Four small supports on a robot's steel deck hold the lower rim of its plastic skirt, two in front and two behind. One design should serve all four places. Heights are from the deck's top; distances inward are from the face that meets the skirt.

- Deck: two M4 threads, 14 mm apart, 15 mm inward.
- Front skirt: a moulded boss, cored for a 3.5 mm screw that is driven from inside, 28 mm up.
- Rear skirt: a flat seat with a 4.5 mm hole, 17 mm up. Its M4 screw comes from outside, where nobody can hold a nut.
- Load: about 3 N of skirt weight each, and chance knocks.
- Dry indoor air.
- 2,400 a year.

Two faces at a right angle and a few newtons call for no more than a bent strip. It is 2 mm DC01 steel, 28 mm wide, cut by laser and bent once.

The two skirts ask for different holes at different heights, so the upright carries both. At 28 mm a 4.5 mm hole passes the front skirt's screw. At 17 mm a 5.4 mm hole takes a pressed-in M4 nut, which is fitted only to the rear pair. About 6 mm of steel is left between them. That makes one drawing and one stock item for all four places.

The upright ends 8 mm above its upper hole, at 36 mm. The foot is 23 mm long, and its two 4.5 mm holes lie 15 mm from the face, so the screw heads sit flat, well clear of the 2 mm bend radius.

The part in build123d (millimetres):

```python
"""Skirt bracket."""

import math
from build123d import *

Z = Vector(0, 0, 1)
CUT = Mode.SUBTRACT
CLEAR = {2.2: 2.5, 2.9: 3.2, 3: 3.4, 3.5: 3.9, 4: 4.5, 4.2: 4.5, 5: 5.5, 6: 6.6, 8: 8.4}  # clearance holes
SKIRT_BOSS = (100, -170, 292)
SKIRT_WELL = (100, 190, 281)
SHEET = 2
BEND_R = 2
PLATE = 4
CLINCH_D = {3: 4.2, 4: 5.4, 6: 8.75}
UPPER_Z = 260
UPPER_TOP = UPPER_Z + PLATE
ANGLE_FOOT = 15  # from an angle's upright to the screws in its foot
SHORT_FOOT = [(7, ANGLE_FOOT), (-7, ANGLE_FOOT)]


def polar(r, angles, u=0, v=0):
    return [(u + r * math.cos(math.radians(a)), v + r * math.sin(math.radians(a))) for a in angles]


def level(z):
    return Plane.XY.offset(z)


def front(y):
    """Sketch plane x, z at y; it faces forward."""
    return Plane.XZ.offset(-y)


def side(x):
    """Sketch plane y, z at x."""
    return Plane.YZ.offset(x)


def outline(plane, corners, grow=0.0):
    """A face from corners (u, v, radius), moved outward by grow."""
    points = [Vector(u, v) for u, v, _ in corners]
    hand = math.copysign(1, sum(a.cross(b).Z for a, b in zip(points, points[1:] + points[:1])))
    turns = []
    for k, p in enumerate(points):
        a, b = (p - points[k - 1]).normalized(), (points[(k + 1) % len(points)] - p).normalized()
        p += (a + b).cross(Z) * (hand * grow / (1 + a.dot(b)))
        half = math.radians(a.get_angle(b)) / 2
        r = corners[k][2] and max(corners[k][2] + grow * hand * math.copysign(1, a.cross(b).Z), 0.5)
        turns.append([p - a * r * math.tan(half), p + (b - a).normalized() * r * (1 / math.cos(half) - 1), p + b * r * math.tan(half)] if r else [p])
    edges = []
    for turn, following in zip(turns, turns[1:] + turns[:1]):
        if len(turn) > 1:
            edges.append(Edge.make_three_point_arc(*turn))
        if (following[0] - turn[-1]).length > 1e-6:
            edges.append(Edge.make_line(turn[-1], following[0]))
    return plane * Face(Wire(edges))


def rod(at, way, d, length, draft=0.0):
    """A cylinder from a point, or a cone that widens by draft."""
    plane = Plane(Vector(at), z_dir=way)
    return Solid.make_cone(d / 2, d / 2 + length * math.tan(math.radians(draft)), length, plane) if draft else Solid.make_cylinder(d / 2, length, plane)


def drill(plane, points, d, depth):
    """Holes that go into the piece behind the plane (before it, if depth is negative)."""
    add([rod(plane.from_local_coords(p[:2]), plane.z_dir * -math.copysign(1, depth), d, abs(depth)) for p in points], mode=CUT)


def pad(plane, corners, depth, mode=Mode.ADD):
    extrude(outline(plane, corners), abs(depth), dir=plane.z_dir * math.copysign(1, depth), mode=mode)


def angle(width, foot, leg, x=0, lean=0):
    """Bent sheet: the foot lies on z = 0 toward +y, the upright stands at y = 0 and may lean over the foot."""
    c, s = polar(1, [lean])[0]
    pad(side(x - width / 2), [(0, 0, BEND_R + SHEET), (foot, 0, 0), (foot, SHEET, 0), (SHEET * (1 + s) / c, SHEET, BEND_R),
                              (leg * s + SHEET * c, leg * c - SHEET * s, 0), (leg * s, leg * c, 0)], width)


with BuildPart() as bracket:
    angle(28, 23, SKIRT_BOSS[2] - UPPER_TOP + 8)
    drill(level(SHEET), SHORT_FOOT, CLEAR[4], SHEET)
    drill(front(0), [(0, SKIRT_BOSS[2] - UPPER_TOP)], CLEAR[4], SHEET)
    drill(front(0), [(0, SKIRT_WELL[2] - UPPER_TOP)], CLINCH_D[4], SHEET)

result = bracket.part
```
